In a robot's upper arm this part joins the shoulder casting to a 6061 aluminium tube of 127 mm outside diameter, whose end is bored to 120 mm for 46 mm and starts 26 mm from the casting's mouth (z = 0). The casting offers a socket 170 mm outside and 152 mm in bore, with 24 evenly spaced radial holes for M6 countersunk screws 10 mm below the mouth and, midway between two of them, a 5 mm key pin that stands into the bore 16 mm below it. The joint takes 1150 N m in bending, cables pass through the middle, and three 6 mm pins at 0, 110 and 250° from the key pin go through the tube wall 48.5 mm above the mouth. People work beside the arm, so the outside must run smoothly from 170 to 127 mm; 120 a year.

Both neighbours are round, so one turned piece can centre on each. I take thick 6061-T6 tube, which matches the arm tube and leaves less to bore out than bar.

The lower spigot is 151.96 mm, 0.04 under the bore, and 20 mm long. Its 10 mm wall gives the radial M6 screws more than one and a half diameters of thread. A notch 5.02 mm wide fits the key pin, so the arm goes in one way only.

Above the 170 mm shoulder a 19 mm concave radius leads down to the tube. A sleeve of 119.8 mm, 45 mm long, leaves 0.1 mm all round for adhesive. Bending loads that bond to about 1150 × 1000 / (π × 60² × 45) = 2.3 MPa in shear. The sleeve's 3.5 mm wall would see 32 MPa if it carried the moment alone.

Three pin holes set the twist and back up the glue. The 8 mm pins end 1 mm inside the 112.8 mm bore, which otherwise stays free for cables.

CAD program (CadQuery, mm):

```python
"""Upper arm foot."""

import math
import cadquery as cq

LEAD = 0.5  # lead-in chamfer
SOCKET_PLAY = 0.04
KEY_D = 5
KEY_NOTCH = 7
DOWEL_PRESS = 0.02
SLIP = 0.02

# The arm socket: a spigot in a bore, a key pin that lets it in one way only, radial countersunk screws.
# The mouth lies on z = 0 and looks along +z.
BORE, DEPTH, SPIGOT_WALL = 152, 20, 10
SIZE, COUNT = 6, 24

UPPER_D = 127
UPPER_WALL = 4
SLEEVE, SLEEVE_WALL, GLUE_GAP, TUBE_SKIM = 45, 3.5, 0.2, 1  # bonded into the tube, whose ends are bored so much over the stock's bore
TUBE_PIN_D, TUBE_PIN_L, TUBE_PIN_ANGLES = 6, 8, (0, 110, 250)  # they set each end's twist and back up the glue; flush and painted over

# Its shoulder bears on a socket's mouth at z = 0; a rim and a flare lead to the tube.
RIM_D, RIM_H, RIM_ROUND, FLARE = 170, 5, 1.5, 19
length = RIM_H + FLARE + 2
seat = UPPER_D - 2 * UPPER_WALL + TUBE_SKIM


def radial_hole(radius, degrees, z, diameter, depth):
    """A round cutter that goes inward from the radius."""
    x, y = math.cos(math.radians(degrees)), math.sin(math.radians(degrees))
    plane = cq.Plane(origin=(radius * x, radius * y, z), xDir=(0, 0, 1), normal=(x, y, 0))
    return cq.Workplane(plane).circle(diameter / 2).extrude(-depth)


# radii of the half section
spigot = (BORE - SOCKET_PLAY) / 2
inside = BORE / 2 - SPIGOT_WALL
rim = RIM_D / 2
tube = UPPER_D / 2
sleeve = (seat - GLUE_GAP) / 2
bore = sleeve - SLEEVE_WALL
top = length + SLEEVE

end = (
    cq.Workplane("XZ")
    .moveTo(inside + LEAD, -DEPTH)
    .lineTo(spigot - LEAD, -DEPTH)
    .lineTo(spigot, -DEPTH + LEAD)
    .lineTo(spigot, 0)
    .lineTo(rim - LEAD, 0)
    .lineTo(rim, LEAD)
    .lineTo(rim, RIM_H - RIM_ROUND)
    .tangentArcPoint((rim - RIM_ROUND, RIM_H), relative=False)
    .lineTo(tube + FLARE, RIM_H)
    .tangentArcPoint((tube, RIM_H + FLARE), relative=False)
    .lineTo(tube, length)
    .lineTo(sleeve, length)
    .lineTo(sleeve, top - 1)
    .lineTo(sleeve - 1, top)
    .lineTo(bore + LEAD, top)
    .lineTo(bore, top - LEAD)
    .lineTo(bore, inside - bore + 1)
    .lineTo(inside, 0)
    .lineTo(inside, -DEPTH + LEAD)
    .close()
    .revolve(360, (0, 0, 0), (0, 1, 0))
)

# The radial tapped holes and the key's notch of the spigot
for k in range(COUNT):
    end = end.cut(radial_hole(BORE / 2, (k + 0.5) * 360 / COUNT, -DEPTH / 2, SIZE, SPIGOT_WALL + 1))
end = end.cut(
    cq.Workplane("XY", origin=((BORE - SPIGOT_WALL) / 2, 0, -DEPTH))
    .box(SPIGOT_WALL + 2, KEY_D + SLIP, KEY_NOTCH, centered=(True, True, False))
)

for a in TUBE_PIN_ANGLES:
    end = end.cut(radial_hole(seat / 2, a, length + SLEEVE / 2, TUBE_PIN_D - DOWEL_PRESS, TUBE_PIN_L))

result = end
```
